- Carries one right-hand wheel of a rail cart. Datum: the wheel's middle, seen from above.
- It joins two frame beams whose facing sides are 150 mm ahead of and behind the datum.
- Two pillow blocks hang under it, 60 mm to each side, feet 48 mm wide. Each has two M14 bolts 129 mm apart along the cart.
- Their mounting face is level with the beams' undersides; the axle is 47.6 mm below it.
- The wheel, 250 mm diameter and 60 mm wide, reaches up through the part.
- Wheel load up to 4 kN upward.
- Wet, dirty floor below.
- 20 a year.

The plate fills the 300 mm between the beams and is welded to both, with its underside flush with theirs. The wheel load presses the bearings up against it, so their bolts mainly locate them.

At the mounting face the wheel's chord is 2 × √(125² − 47.6²) = 231 mm. A 70 × 250 mm window leaves 9 mm at each end and 5 mm at each side.

A 210 mm width leaves a 70 mm band beside the window. Each bolt line carries 1 kN at 85.5 mm from the weld, or 86 N m. With the bolt hole taken out, 15 mm plate has 2,100 mm³ there: 41 MPa. The same 15 mm gives M14 a full diameter of thread. S235 is laser cut; the four holes are tapped after welding, which keeps spatter out of the threads. The bearings line up on the shaft before their bolts are tightened: their feet have 21 × 17 mm slots, and their inserts swivel.

CAD program (CadQuery, mm):

```python
"""Strip plate. Lies between two cross members; the right bearings hang under it."""

import cadquery as cq

SIDES = (-1, 1)
UCP207_BOLTS = 127  # wheel bearings
PILLOW_X = 60
PILLOW_BOLT = 14
PLATE_W, PLATE_T, PLATE_WINDOW = 210, 15, (70, 250)  # wheel plates
FRAME_TUBE_W = 60
END_Y = 330
BAY_Y = 690

PILLOW_BOLTS = [(s * PILLOW_X, t * (UCP207_BOLTS / 2 + 1)) for s in SIDES for t in SIDES]
length = BAY_Y - END_Y - FRAME_TUBE_W

window = cq.Workplane("XY").rect(*PLATE_WINDOW).extrude(PLATE_T).edges("|Z").fillet(8)

plate = (
    cq.Workplane("XY")
    .rect(PLATE_W, length)
    .extrude(PLATE_T)
    .cut(window)
    .faces(">Z")
    .workplane(origin=(0, 0, PLATE_T))
    .pushPoints(PILLOW_BOLTS)
    .hole(PILLOW_BOLT)
)

result = plate
```
